- Bearing at the base of a plastic bottle that lies on its side and rocks through half a turn to dose fertiliser.
- Datum: the plane on which the bottle's feet would stand.
- The base is dished 5 mm deep, with a flat 14 mm across in the middle. The wall there is 0.5 mm thick and pierced 10.1 mm.
- A fixed brass pin enters along the bottle's axis. Its journal is 5.8 mm in diameter and reaches 7.5 mm inside the datum; its 7.95 mm shoulder stops 0.5 mm outside.
- Load on the pin: about 1 N, half the weight of the full bottle. Slow motion.
- Granules and their dust fill the bottle and must not reach the pin.
- The bush is glued in. One robot, so one piece.

Dust inside the bottle is the danger here, so the bore is blind. It is 6 mm in diameter and 9 mm deep, and about 2 mm of solid nylon remains beyond the drill's point. The pin has 0.2 mm of play across and 1.5 mm at its end.

PA6 runs dry on brass. The pressure is only 1 / (5.8 × 7.5) = 0.02 MPa, so wear is no concern.

The flange is 13 mm across to sit on the 14 mm flat, and 5 mm thick to fill the dish, so its face comes level with the feet. From there a 10 mm body passes the wall and reaches 7.5 mm inside, with a 0.5 mm chamfer to find the hole. Flange and body also give the glue a face and an edge on the thin wall. It is turned from rod.

The part in CadQuery (millimetres):

```python
"""Drum bush."""

import math
import cadquery as cq

DRILL_POINT, LEAD_IN = math.tan(math.radians(90 - 118 / 2)), 0.5
BUSH_D, BUSH_L, BUSH_FLANGE, BUSH_BORE, BUSH_DEPTH = 10, 13, (13, 5), 6, 9

# blind, so that no fertiliser reaches the pin
bore = BUSH_BORE / 2
drilling = (
    cq.Workplane("XZ")
    .polyline([(0, 0), (bore, 0), (bore, BUSH_DEPTH), (0, BUSH_DEPTH + bore * DRILL_POINT)])
    .close()
    .revolve(360, (0, 0, 0), (0, 1, 0))
)

bush = (
    cq.Workplane("XY")
    .circle(BUSH_FLANGE[0] / 2)
    .extrude(BUSH_FLANGE[1])
    .union(cq.Workplane("XY").circle(BUSH_D / 2).extrude(BUSH_L))
    .faces(">Z")
    .edges()
    .chamfer(LEAD_IN)
    .cut(drilling)
)

result = bush
```
